In an infrared gas burner, this part mixes gas with about ten volumes of air and delivers it into the burner pan. Measured from the tip of the injector and along its axis, the pan's wall is at 101 mm, with a 22.2 mm hole, and the pan's far wall is some 237 mm away. The jet is 0.094 l/s of natural gas at 73 m/s. An air shutter with a 23 mm bore must lie on the part's outside and slide along it toward the pan. The pan runs at about 200 °C, and the joint to it must be gas-tight. Three burners in each grill make 4,500 a year.

The jet's push is all there is to move the air: 0.094 l/s × 0.75 g/l × 73 m/s is about 5 mN. I choose a 16 mm throat, over whose 201 mm² that gives some 25 Pa. A venturi shape wastes little of it. The inlet has a 2.5 mm bell radius, and the last 45 mm opens from 16 to 20 mm, a gentle 2.5° a side, to win back pressure before the pan.

Outside it is a plain 22 mm cylinder, which fits the pan's hole for welding and lets the shutter slide. The length is 120 mm. With its mouth 9.5 mm from the injector, so that air can get in, it ends 28 mm inside the pan.

It is thick-walled stainless 304 tube, bored from both ends on a lathe. Stainless welds to the pan and stands its heat.

The model, in CadQuery:

```python
"""Mixing tube. A venturi, from its outlet: diffuser, throat and bell mouth. The jet draws ten volumes of air with 9 Pa left for the tiles."""

import cadquery as cq

MIXER_D = 22
MIXER_L = 120
THROAT = 16
BELL_R = 2.5
DIFFUSER = 45
DIFFUSER_D = 20


def turned(profile):
    """A piece revolved about z from its (radius, z) corners."""
    return cq.Workplane("XZ").polyline(profile).close().revolve(360, (0, 0, 0), (0, 1, 0))


result = (
    turned([(DIFFUSER_D / 2, 0), (MIXER_D / 2, 0), (MIXER_D / 2, MIXER_L), (THROAT / 2, MIXER_L), (THROAT / 2, DIFFUSER)])
    .faces(">Z")
    .edges(cq.selectors.RadiusNthSelector(0))
    .fillet(BELL_R)
)
```
